We need a pivot that fixes a swinging stay to the side of a cold frame's lid for good. Two per frame, 120,000 a year.

From the lid outward, it passes through:
- an aluminium wall 1.2 mm thick with a 3.1 mm hole;
- the stay, 1.5 mm thick, with a 4.2 mm hole;
- a wave washer with a 4.3 mm bore and 9 mm outside diameter. It is 1 mm high when free and should work at 0.7 mm.

The washer's drag keeps the stay where the user leaves it, so that squeeze must be the same on every piece and must not change as the stay is swung.

Behind the wall there is 5.8 mm of room, in a channel 5.3 mm high; from 1.4 mm behind the wall its height is only 4.45 mm. It can be reached with a tool, but only before the glazing goes in. The washer pushes outward with up to 190 N, and a gust pulls the stay sideways with about 37 N. Rain reaches every face.

The swinging stay would work a thread loose, so this is a rivet with a shoulder. The 4 mm shoulder is 2.2 mm long: 1.5 mm for the stay and 0.7 mm for the washer. It seats on the wall round the 3.1 mm hole, so the squeeze depends only on its length and the stay's thickness, not on how hard the tail is rolled. An error of 0.1 mm in either changes the washer's 0.3 mm squeeze by a third. The drawing sets no limits yet: it must hold the shoulder to ±0.05 mm, and the stay must be cut from precision strip of ±0.03 mm. The squeeze can then still be off by up to 0.08 mm, about a quarter.

The rivet is cold headed in C10C steel, soft enough to form twice, and zinc plated. An 8 mm head covers the washer's bore and most of its face.

The 3 mm tail has a 2.1 mm bore that reaches to the middle of the wall. Only this thin tube has to yield when the tail is rolled over, so the shoulder keeps its length. The finished rim is 4.5 mm across and 0.5 mm high, so it lies in the 5.3 mm part of the channel, with 0.4 mm to spare above and below. The washer's 190 N press it on the aluminium with about 23 MPa. The gust's 37 N shear the tail at the wall's outer face, where it is still solid, with about 5 MPa over 7.1 mm².

The part in CadQuery (millimetres):

```python
"""Pivot rivet, drawn as staked; it comes with a straight tail about 2.8 mm long. Its shoulder sets the squeeze of the wave washer. Staked in the bare rail, which is slid over the anvil."""

import cadquery as cq

PIVOT_WALL = 1.2
STAY_T = 1.5
PIN_D = 4
HEAD_D = 8
HEAD_H = 1.2
WAVE_T = 0.5
SHOULDER = STAY_T + WAVE_T + 0.2
TAIL_D = 3
TAIL_BORE = 2.1
SET_D, SET_H = 4.5, 0.5                                     # the rim that a tail is rolled into


def pin_body(shoulder):
    """Half section of head and shoulder; the shoulder seats at z = 0."""
    top = shoulder + HEAD_H
    return [(TAIL_D / 2, 0), (PIN_D / 2, 0), (PIN_D / 2, shoulder), (HEAD_D / 2, shoulder),
            (HEAD_D / 2, top - HEAD_H / 2), (PIN_D / 2, top), (0, top)]


def turned(*outline):
    return cq.Workplane("XZ").polyline(outline).close().revolve(360, (0, 0, 0), (0, 1, 0))


shoulder = SHOULDER
wall = PIVOT_WALL

end, bore = -wall - SET_H, TAIL_BORE / 2
result = (
    turned((0, -wall / 2), (bore, -wall / 2), (bore, end), (SET_D / 2, end), (SET_D / 2, -wall), (TAIL_D / 2, -wall), *pin_body(shoulder))
    .faces("<Z")
    .edges(cq.selectors.RadiusNthSelector(0))
    .fillet(SET_H)
)
```
